Two M5 screws, 15 mm apart across a 30 × 30 × 3 mm square tube, pass right through it and clamp a bearing post to its top on a flying camera dolly. This piece goes inside the tube, 19 mm from its near end to the screws' centre line, and keeps the walls from caving in when each screw is tightened to about 5 kN; the post then passes 500 N to the tube. It must stay in place before the M5 screws are fitted, held through 4.5 mm holes in both side walls at 8 mm to each side of the M5 line, and 20 are needed a year.

The piece works in compression, so a solid block is the simplest answer. It is milled from 6061-T6.

The tube's bore is 24 mm. A 23.6 mm square block slides in with 0.2 mm a side, so the walls can close by only 0.4 mm before they bear on it. It is 26 mm long, 13 mm to each side of the M5 screws. That stays inside the 19 mm to the tube's end and leaves room for the side screws.

Two 5.5 mm holes let the M5 screws through. Two M4 threads cross the block at 8 mm either side, and 3.25 mm of metal remains between the crossing holes. They run from face to face, so a short screw can enter from each side wall. The block's upright end corners have 1 mm chamfers, which help it into the tube.

The model, in CadQuery:

```python
"""Arm insert."""

import cadquery as cq

CLEAR = {3: 3.4, 4: 4.5, 5: 5.5, 6: 6.6}
BAR = 30
BAR_WALL = 3
ARM_INSERT_L = 26
ARM_INSERT_SCREW = 8
FOOT_SCREW = 7.5
PLUG_PLAY = 0.2  # a side, in a raw tube's bore
BOTH = (1, -1)

side = BAR - 2 * (BAR_WALL + PLUG_PLAY)
plug = (
    cq.Workplane("XY")
    .box(ARM_INSERT_L, side, side)
    .edges("|Z")
    .chamfer(1)
    .faces(">Z")
    .workplane(origin=(0, 0, 0))
    .pushPoints([(0, s * FOOT_SCREW) for s in BOTH])
    .hole(CLEAR[5])
    .faces(">Y")
    .workplane(origin=(0, 0, 0))
    .pushPoints([(s * ARM_INSERT_SCREW, 0) for s in BOTH])
    .hole(4)
)

result = plug
```
